- Connects a ball nut to the carriage of a short vertical slide.
- Datum: the screw's axis. The carriage's flat underside lies 20 mm from it, and has four 4.5 mm holes for M4 screws, 18 mm apart along the axis and 36 across, centred over it.
- Nut: body 24 mm across and 30 long, then a flange 10 thick. The flange has four M4 holes on a 32 mm circle, 30 degrees above and below the plane that lies through the axis, parallel to the carriage.
- The nut must run level with the screw's bearings although the other parts' heights vary by about 0.2 mm either way. Sideways it must find its own place.
- Room: 28.5 mm to each side of the axis, and 22 mm on the side away from the carriage.
- Load: 75 N in use; 2,160 N along the screw if the carriage is driven against something solid.
- Quantity: 150 a year.

A plain block holds the nut: 30 long to match its body, 46 wide and 39 high, milled from 6061. It clears the room by 5.5 mm at the sides and 2.5 mm below.

The mounting face stands 19.5 mm from the axis, not 20. A shim of about 0.5 mm, chosen at assembly, fills the rest and brings the nut level. Sideways, the block shifts on the play of its screws before they are tightened.

The 24 mm bore has a 0.5 mm lead-in on the flange side. Four M4 threads there, 10 deep, take the flange's screws.

Four more M4 threads, on 18 x 36, take the carriage. In a crash 2,160 N acts 20 mm from the carriage's underside, which puts 2,160 x 20 / 18 / 2 = 1,200 N on each of two screws, or 137 MPa. They are 9 deep, because the flange's threads run close by their ends.

CAD program (CadQuery, mm):

```python
"""Z nut housing, drawn lying down: the screw's axis is x, the nut's flange meets the face at x = 30, and the carriage lies toward +z."""

import math
import cadquery as cq

NUT_H = 20
SHIM = 0.5  # on each nut housing; chosen from 0.3 to 0.7 at assembly, so that the nut runs level with its bearings
# 12 x 5 screw, 200 W with brake
M = 4
NUT = (24, 30)
PCD, ANGLE = 32, 30
HOUSING, HOUSING_HOLES = 46, (18, 36)
PITCH = {3: 0.5, 4: 0.7, 5: 0.8, 6: 1, 8: 1.25, 10: 1.5, 16: 2}
LEAD = 0.5


def grid(u, v):
    """The corners of a rectangle."""
    return [(a * u / 2, b * v / 2) for a in (-1, 1) for b in (-1, 1)]


def tapped(body, face, depth, m, at):
    """Blind tapped holes, drilled three pitches deeper than the thread."""
    for d, deep in ((m, depth), (m - PITCH[m], depth + 3 * PITCH[m])):
        body = body.faces(face).workplane(origin=(NUT[1] / 2, 0, 0)).pushPoints(at).hole(d, deep)
    return body


def nut_housing():
    """It centres itself sideways on its screws' play."""
    length, top = NUT[1], NUT_H - SHIM
    nut_holes = grid(PCD * math.cos(math.radians(ANGLE)), PCD * math.sin(math.radians(ANGLE)))
    body = (
        cq.Workplane("XY")
        .box(length, HOUSING, 2 * top, centered=(False, True, True))
        .edges("|X")
        .fillet(2)
        # A bore on the x axis, with a lead-in at the flange's face.
        .faces(">X")
        .workplane(origin=(0, 0, 0))
        .cskHole(NUT[0], NUT[0] + 2 * LEAD, 90)
    )
    body = tapped(body, ">X", 10, M, nut_holes)
    return tapped(body, ">Z", 9, M, grid(*HOUSING_HOLES))


result = nut_housing()
```
